Six push buttons in an outdoor hoist control each need a fixed part that mounts in the panel and guides the moving one, for 2 million presses and a misuse load of 100 N. With z = 0 on the front of a 1.2 mm legend plate, the 3 mm panel behind it has a 22.4 mm hole with a 3.2 mm notch reaching 12.9 mm from the axis, and an M22 × 1 nut, 6 mm high, tightens behind; a pusher with a 10 × 8 mm stem must slide 5 mm without turning, its 17.4 mm flange resting at z = 5.5 and its barbs catching at z = -10.5, on a spring 17 mm across and 14.5 mm long at rest. A rubber boot with a 24.8 mm neck and a 1.3 mm lip must seal on the front, and a 1.6 mm thick rubber seal, which lies round the panel's hole in an opening of the legend plate, must be pressed on the panel (IP65, -25 to +40 °C); 180,000 a year, from tools limited to thread pitches of 0.75 mm or more.

Mounting, guiding, stopping and sealing are combined in one moulding of flame-retardant glass-filled nylon. Two jaws form the M22 × 1 thread and the boot's bead.

The guide is a tube 11 mm long with a 10.3 × 8.3 mm bore. It leaves the stem about 0.2 mm on each side, and its shape stops the pusher from turning. The tube's top lies at z = 0.5, where the pusher's flange lands after 5 mm. At 100 N its 62 mm² see 100 / 62 = 1.6 MPa, and nothing behind the button takes that load.

The spring stands round the tube in a pocket that ends at z = -9, so it adds nothing to the length. The 1.5 mm floor below it ends at z = -10.5 and holds the barbs.

In front, a 28.4 mm bezel rests on the legend plate and so squeezes the panel's seal from 1.6 to 1.2 mm, a quarter. Above it a bead leaves a 1 mm groove, which squeezes the boot's 1.3 mm lip. A 2.9 mm wide key stands in the panel's notch.

The model, in CadQuery:

```python
"""Button body."""

import cadquery as cq

WALL = 3
DRAFT = 0.6
NOTCH_W = 3.2
SHANK_R = 11
LEGEND_T = 1.2
KEY_R = 12.7
KEY_SHORT = 0.5
NUT_TOP = -LEGEND_T - WALL
STROKE = 5
BEZEL_R = 14.2
BEZEL_H = 3
RIM_R = 12.7
RIM_BEAD = 13.3
BEAD_UNDER = 4
RIM_TOP = 4.8
BODY_END, SPRING_SEAT, GUIDE_R, BORE_R = -10.5, -9, 7, 9
FLANGE_Z = 5.5
STEM = (10, 8)


def turned(*profile):
    """A solid of revolution about z from (radius, height) corners."""
    return cq.Workplane("XZ").polyline(profile).close().revolve(360, (0, 0, 0), (0, 1, 0))


def locating_key(nut_top):  # stands in the panel's notch
    bottom = nut_top + KEY_SHORT
    return cq.Workplane("XY", origin=(0, -KEY_R, bottom)).box(
        NOTCH_W - 2 * 0.15, KEY_R + 1 - SHANK_R, -bottom, centered=(True, False, False)
    )


stop = FLANGE_Z - STROKE
body = turned((0, BODY_END), (SHANK_R, BODY_END), (SHANK_R, 0), (BEZEL_R, 0), (BEZEL_R, BEZEL_H), (0, BEZEL_H))
body = body.union(
    turned((0, BEZEL_H), (RIM_R, BEZEL_H), (RIM_R, BEAD_UNDER), (RIM_BEAD, BEAD_UNDER),
           (RIM_BEAD, RIM_TOP - 0.5), (RIM_R, RIM_TOP), (0, RIM_TOP))
)  # bead for the boot
body = body.cut(
    turned((0, stop), (GUIDE_R - 0.1, stop), (GUIDE_R + 0.1, SPRING_SEAT), (BORE_R - 0.1, SPRING_SEAT), (BORE_R + 0.1, stop + 1),
           (RIM_R - 2, stop + 1.2), (RIM_R - 0.8, RIM_TOP), (0, RIM_TOP))
)  # spring pocket

stem_outline = cq.Sketch().rect(STEM[0] + 0.3, STEM[1] + 0.3).vertices().fillet(1.6).reset()
stem_hole = (
    cq.Workplane("XY", origin=(0, 0, BODY_END))
    .placeSketch(stem_outline)
    .extrude(stop - BODY_END, taper=-DRAFT)
)
body = body.cut(stem_hole).union(locating_key(NUT_TOP))

result = body
```
